Lower skin of a drone's left wing. x runs forward from the tail, y left from the centre line, z up from the ground.

It spans y 402.2 to 1,550. The nose line runs from x 900, z 344 to x 147, z 293, and the tail line from x 143, z 289 to x −104, z 319. Between them the surface bulges 42 mm below the chord at the root and 17 mm at the tip. Ribs, spars and strips inside support it. Air load at 3.8 g is about 450 Pa.

It must leave room for:
- a control surface behind the hinge line from x 159, y 1,060 to x −26, y 1,550;
- four M4 screws at x 458 and 476, y 903 and 921, and a 19 mm cable way at x 496, y 910;
- a flush cover of 74 × 64 mm, corner radius 6, centred at x 207, y 1,131 and turned 21° with the hinge line;
- a 5 mm rod at x 339, y 1,156.

30 a year.

This is a large, shallow, doubly curved panel with a close inner structure, so it needs shape more than strength. I form it from 1 mm ASA sheet over a plug. At 30 a year a plug pays, and a thicker sheet would only add mass over so large an area.

The router trims all edges. The skin ends 0.8 mm ahead of the hinge line, so the control surface can move. The inner corner of that cut has a radius of 3.2 mm, which a 6 mm cutter can follow.

The cover's opening is 0.4 mm larger on each side than the cover. The screws and the rod get 7 mm holes, wide enough for the errors of a formed sheet, so the structure inside locates them and not the skin. The cable way is cut to its full 19 mm.

The part in CadQuery (millimetres):

```python
"""Left lower skin."""

import math
import cadquery as cq

WING_ROWS = [
    (0, 1383, 374, -2, 279, 255, 255, 375, 160, 165, 225, 270, 190),
    (100, 1332, 371, -1, 280, 230, 255, 365, 95, 145, 205, 245, 140),
    (200, 1210, 366, 8, 281, 185, 245, 310, 25, 120, 180, 195, 85),
    (300, 1058, 357, 60, 283, 140, 215, 210, 25, 105, 155, 145, 55),
    (402, 900, 344, 143, 289, 112, 195, 135, 65, 98, 125, 100, 50),
    (500, 790, 334, 162, 293, 100, 148, 110, 65, 86, 92, 72, 46),
    (600, 721, 329, 160, 295, 92, 120, 92, 60, 76, 72, 56, 42),
    (700, 660, 326, 147, 296, 84, 104, 80, 55, 68, 62, 50, 40),
    (800, 599, 323, 123, 297, 76, 93, 72, 50, 62, 56, 46, 38),
    (1057, 444, 314, 46, 302, 60, 72, 57, 42, 50, 48, 42, 38),
    (1320, 286, 303, -34, 311, 46, 54, 44, 33, 42, 46, 42, 40),
    (1580, 129, 292, -113, 320, 32, 32, 28, 22, 36, 46, 46, 44),
]
ROOT_Y = 402  # the wings part from the body here
TIP_Y = 1550
WALL = 1.0
GLUE = 0.15
SEAM = 0.2
EDGE_HALF = WALL + 0.1
CHORD_STEPS = 20
SKY = 600  # above everything
SKIN_HOLE = 7
WIRE_HOLES = {"outer": 19}  # a pylon goes on and comes off over its drive's XT60 plug
HINGE_LINE = [(159, 1060), (-26, TIP_Y)]
ELEVON_GAP = 0.8
LINK_Y = 1125
SERVO_AT = (75, -8.5, -15)
SERVO_BAY_AT = (70, -20)
SERVO_BAY = (74, 64)
ROOTS = {"outer": (912, (458, 476), 9, (496, 910))}
OUTRIGGER_AT = (363, 1156, 16)
OUTRIGGER_RAKE = 5
ROD_TOP = 305


def _row_bends():
    """Second derivatives of the fair curves that run through the rows, level at the centre line."""
    ys = [row[0] for row in WING_ROWS]
    columns = []
    for values in list(zip(*WING_ROWS))[1:]:
        bends = [0.0] * len(ys)
        for _ in range(40):
            bends[0] = 3 * (values[1] - values[0]) / ys[1] ** 2 - bends[1] / 2
            for k in range(1, len(ys) - 1):
                a, b = ys[k] - ys[k - 1], ys[k + 1] - ys[k]
                kink = (values[k + 1] - values[k]) / b - (values[k] - values[k - 1]) / a
                bends[k] = (6 * kink - a * bends[k - 1] - b * bends[k + 1]) / (2 * (a + b))
        columns.append((values, bends))
    return ys, columns


ROW_YS, ROW_COLUMNS = _row_bends()


def station(y):
    """The wing's row at any y."""
    ys = ROW_YS
    k = min(sum(row_y <= abs(y) for row_y in ys), len(ys) - 1) - 1
    h = ys[k + 1] - ys[k]
    t = (abs(y) - ys[k]) / h
    return [(1 - t) * v[k] + t * v[k + 1] - t * (1 - t) * h * h / 6 * ((2 - t) * m[k] + (1 + t) * m[k + 1]) for v, m in ROW_COLUMNS]


def _outer(u, y, side):
    le_x, le_z, te_x, te_z, *full = station(y)
    s = u * u
    weight = sum(w * math.comb(3, k) * s**k * (1 - s) ** (3 - k) for k, w in enumerate(full[:4] if side > 0 else full[4:]))
    return cq.Vector(le_x + (te_x - le_x) * s, y, le_z + (te_z - le_z) * s + side * (u * (1 - s) * weight + EDGE_HALF * s))


def skin_point(u, y, side, depth=0.0):
    """A point of the upper (side 1) or lower (-1) skin, depth below its face; u runs from 0 at the leading edge to 1 at the trailing edge."""
    point = _outer(u, y, side)
    if not depth:
        return point
    normal = (_outer(u, y + 0.5, side) - _outer(u, y - 0.5, side)).cross(_outer(u + 0.001, y, side) - _outer(u - 0.001, y, side)).normalized() * side
    return point - cq.Vector(normal.x, 0, normal.z) * (depth / (1 - normal.y**2))


def skin_u(x, y, side=1, depth=0.0):
    le_x, _, te_x = station(y)[:3]
    aim = x
    for _ in range(8 if depth else 1):
        u = math.sqrt(max((le_x - aim) / (le_x - te_x), 0))
        aim += x - skin_point(u, y, side, depth).x
    return u


def skin_z(x, y, side=1, depth=0.0):
    return skin_point(skin_u(x, y, side, depth), y, side, depth).z


def skin_edge(y, side, depth, u0=0.0, u1=1.0):
    points = [skin_point(u0 + (u1 - u0) * k / CHORD_STEPS, y, side, depth) for k in range(CHORD_STEPS + 1)]
    return cq.Edge.makeSpline(points, parameters=list(range(CHORD_STEPS + 1)))


def spaced(a, b, steps):
    return [a + (b - a) * k / steps for k in range(steps + 1)]


def lines(*points):
    return [cq.Edge.makeLine(p, q) for p, q in zip(points, points[1:])]


def shell_inside(y, side):
    return skin_edge(y, side, WALL, GLUE / 2 / station(y)[4 if side > 0 else 8], skin_u(station(y)[2], y, side, WALL))


WING_STATIONS = spaced(ROOT_Y + SEAM, TIP_Y, 40)


def shell(side, stations):
    """An upper or lower skin, with the narrow trimmed land at its leading edge."""
    sections = []
    for y in stations:
        outer, inner = skin_edge(y, side, 0, 1.3 * WALL / station(y)[4 if side > 0 else 8]), shell_inside(y, side)
        start, end = outer.startPoint(), outer.endPoint()
        inner_start, inner_end = inner.startPoint(), inner.endPoint()
        land = lines(inner_start, cq.Vector(start.x, y, inner_start.z), start)
        sections.append(cq.Wire.assembleEdges([outer, *lines(end, inner_end), inner, *land]))
    return cq.Solid.makeLoft(sections)


def root_screws(kind):
    """Where the four screws of a bolted root pass the lower skin."""
    y, xs, half = ROOTS[kind][:3]
    return [(x, y + dy) for x in xs for dy in (-half, half)]


def x_on(line, y):
    (x0, y0), (x1, y1) = line
    return x0 + (x1 - x0) * (y - y0) / (y1 - y0)


HINGE_IN, HINGE_OUT = (cq.Vector(x, y, skin_z(x, y)) for x, y in HINGE_LINE)
HINGE_WAY = (HINGE_OUT - HINGE_IN).normalized()
LINK_AHEAD = HINGE_WAY.cross(cq.Vector(0, 0, 1)).normalized()
LINK = cq.Plane(HINGE_IN + HINGE_WAY * ((LINK_Y - HINGE_IN.y) / HINGE_WAY.y), LINK_AHEAD, LINK_AHEAD.cross(HINGE_WAY))
BAY_MIDDLE = LINK.toWorldCoords((*SERVO_BAY_AT, SERVO_AT[2]))
SERVO_BAY_PLACE = cq.Plane((BAY_MIDDLE.x, BAY_MIDDLE.y, 0), LINK_AHEAD, (0, 0, 1))
OUTRIGGER = cq.Location(cq.Vector(*OUTRIGGER_AT), cq.Vector(0, 1, 0), -OUTRIGGER_RAKE)
ROD_ENTRY = (OUTRIGGER * cq.Location(cq.Vector(0, 0, ROD_TOP - 28))).toTuple()[0]


def servo_bay(grow=0.0):
    return (
        cq.Workplane(SERVO_BAY_PLACE)
        .rect(SERVO_BAY[0] + 2 * grow, SERVO_BAY[1] + 2 * grow)
        .extrude(SKY)
        .edges("|Z")
        .fillet(6 + grow)
    )


def elevon_bay():
    y0, y1 = HINGE_LINE[0][1], TIP_Y + 20
    return (
        cq.Workplane("XY")
        .polyline([(-200, y0), (x_on(HINGE_LINE, y0) + ELEVON_GAP, y0), (x_on(HINGE_LINE, y1) + ELEVON_GAP, y1), (-200, y1)])
        .close()
        .extrude(SKY)
        .edges("|Z and >X")
        .fillet(3.2)
    )


screw_holes = cq.Workplane("XY").pushPoints([*root_screws("outer"), ROD_ENTRY[:2]]).circle(SKIN_HOLE / 2).extrude(SKY)
wire_hole = cq.Workplane("XY").pushPoints([ROOTS["outer"][3]]).circle(WIRE_HOLES["outer"] / 2).extrude(SKY)

result = (
    cq.Workplane(obj=shell(-1, WING_STATIONS))
    .cut(elevon_bay())
    .cut(servo_bay(0.4))
    .cut(screw_holes)
    .cut(wire_hole)
)
```
